The back of a tall instrument cabinet needs a removable cover. Behind it are 220 V parts at the top and a pump lower down, so it may come off only with a tool, and it must let warm air out without letting a 12 mm test finger in.

Datum: the middle of the cabinet's width, at the foot of the opening. The opening is 1275 mm high, and the next panel starts 1 mm above it. The cabinet's outer faces are at ±195 mm. M3 nuts sit in the rear flanges at ±185 mm, at heights of 58, 348, 638, 928 and 1218 mm. The welded frame lets them stray by a few tenths. The frame is earthed, and a metal cover must be earthed to it: a toothed washer for M3 goes under the head of the screw at +185 mm, 1218 mm up.

The pump's shelf is at 265 mm and the mains gear's at 1065 mm. Three stuck-on cord mounts, 19 mm square, need flat ground at a height of 1143 mm, at −135, 5 and 145 mm.

One technician lifts the panel off, and the tester may weigh 35 kg at most. 200 a year.

The panel closes a large opening but carries almost nothing, so weight decides the material. At 388 × 1273 × 1 mm it is 0.49 litres of metal: 1.3 kg in aluminium against 3.9 kg in steel. I chose 5052-H32, laser cut flat and painted. There are no bends.

It stays 1 mm inside the cabinet's outer faces and 1 mm short of each end of the opening, so it neither catches hands nor rubs on the next panel.

Ten 4 mm holes take the M3 screws. That allows 0.5 mm each way for the frame's scatter, and a 5.6 mm pan head still covers the hole. Paint insulates, so the toothed washer under the top screw at +185 mm has to bite through it; the screw and its nut then earth the panel to the frame. Whoever refits the panel must put that washer back, or a loose 220 V wire could make the panel live.

Air slots lie in two groups of 20. The lower group starts at 295 mm, just above the pump's shelf, and the upper one at 1195 mm, above the mains gear, so warm air rises out at the top and draws cool air in below. Each slot is 48 mm long but only 3.5 mm high, which stops the test finger. The cord mounts' strip is left plain.

The model, in CadQuery:

```python
"""Rear panel."""

import cadquery as cq

SHEET = 1.0
BASE_H = 37
FOOT_H = 28
Z_DECK = FOOT_H + BASE_H
Z_SEAM = 1340
UPRIGHT_H = Z_SEAM - Z_DECK
HALF_W = 195
HALF_IN = HALF_W - SHEET
REAR_GAP = 1
PLATE_CORNER = 2
REAR_SCREW_Y, PANEL_SCREW_HOLE = 185, 4  # the holes take up the scatter of the welded frame
AIR_SLOT, AIR_SLOT_Y, AIR_SLOT_ROWS, AIR_SLOT_PITCH = (48, 3.5, 1.5), (-90, -30, 30, 90), 5, 9
REAR_SCREW_Z = [1283 - 290 * k for k in range(5)]
VENT_ROWS_Z = (360, 1260)


def rear_sheet(height, screws, vents):
    """Screwed-on back with air slots"""
    slot_w, slot_h, slot_r = AIR_SLOT
    slot = (
        cq.Workplane("XY")
        .box(slot_w, slot_h, SHEET, centered=(True, True, False))
        .edges("|Z")
        .fillet(slot_r)
        .val()
    )
    screw_points = [(s * REAR_SCREW_Y, z) for s in (-1, 1) for z in screws]
    slot_points = [(y, z + AIR_SLOT_PITCH * k) for z in vents for k in range(AIR_SLOT_ROWS) for y in AIR_SLOT_Y]

    return (
        cq.Workplane("YZ")
        .moveTo(0, height / 2)
        .rect(2 * HALF_IN, height - 2 * REAR_GAP)
        .extrude(SHEET)
        .edges("|X")
        .fillet(PLATE_CORNER)
        .pushPoints(screw_points)
        .circle(PANEL_SCREW_HOLE / 2)
        .cutThruAll()
        .pushPoints(slot_points)
        .eachpoint(lambda loc: slot.moved(loc), useLocalCoordinates=True, combine="cut")
    )


result = rear_sheet(UPRIGHT_H, [z - Z_DECK for z in REAR_SCREW_Z], [z - Z_DECK for z in VENT_ROWS_Z])
```
